- The outer ring of a small drone motor: holds the magnets against their pull and spin, and closes the magnetic path behind them.
- Heights in mm above the arm.
- 14 magnets, bonded inside: outer diameter 22.36, from 3.9 to 8.9, 1.9 g in all.
- Rotor bell: an aluminium rim 23.07 mm across and 0.94 mm thick, from 8.9 to 10.7, pressed in from above. It must stop at 8.9.
- Motor wires lie on the arm underneath, up to 2.4 high.
- Turns at 30,000 rpm and passes on 0.09 N m.
- Weight at this radius slows the motor's response.
- Dusty, sometimes damp. 8,000 a year.

The magnetic path calls for plain iron, so the ring is mild steel, turned from tube and blackened against rust.

Flux sets the wall behind the magnets: 1.1 mm, where I estimate 1.6 T. Above them there is no such need, and the wall drops to 0.8 mm. The change makes a step in the bore at 8.9, from 22.4 to 23.0 mm, and that step stops the bell. The outside is 24.6 mm.

The 0.07 mm press is shared by two thin rims. By their stiffness the steel takes 28 % of it: 0.07 / 23 × 0.28 × 210,000 = 180 MPa. Its own spin adds about 11 MPa, still under the 235 MPa yield.

The magnets have 0.02 mm behind them for adhesive. The ring starts at 3.5, so it covers their lower ends by 0.4 mm and clears the wires by 1.1 mm. A small chamfer at the top of the bore leads the bell in.

The part in build123d (millimetres):

```python
"""Flux ring. The bell is pressed down to the step in its bore."""

from build123d import *

STATOR_Z = 4.4
LAMINATIONS = 20
LAMINATION_T = 0.2
STATOR_TOP = STATOR_Z + LAMINATIONS * LAMINATION_T
SHIM_T = 0.5
RING_D, RING_BORE, RING_Z, RING_H, RING_EDGE_R = 24.6, 23, 3.5, 7, 0.4
MAGNET_SEAT = 22.4  # the ring's bore below the bell: its wall is thicker where it carries the magnets' flux
BELL_Z = STATOR_TOP + SHIM_T


def outline(corners, plane=Plane.XY):
    """A closed outline through corners (x, y) or (x, y, radius)."""
    with BuildSketch(plane) as sketch:
        Polygon(*[c[:2] for c in corners], align=None)
        for x, y, r in (c for c in corners if len(c) > 2 and c[2]):
            fillet(sketch.vertices().sort_by_distance((x, y, 0))[0], r)
    return sketch.sketch


def half_section(points):
    """(radius, height) points, to be revolved about z."""
    return outline(points, Plane.XZ)


r, bore, seat, top = RING_D / 2, RING_BORE / 2, MAGNET_SEAT / 2, RING_Z + RING_H
with BuildPart() as ring:
    revolve(half_section([(seat, RING_Z), (r, RING_Z), (r, top, RING_EDGE_R), (bore + 0.2, top), (bore, top - 0.2), (bore, BELL_Z), (seat, BELL_Z)]), Axis.Z)

result = ring.part
```
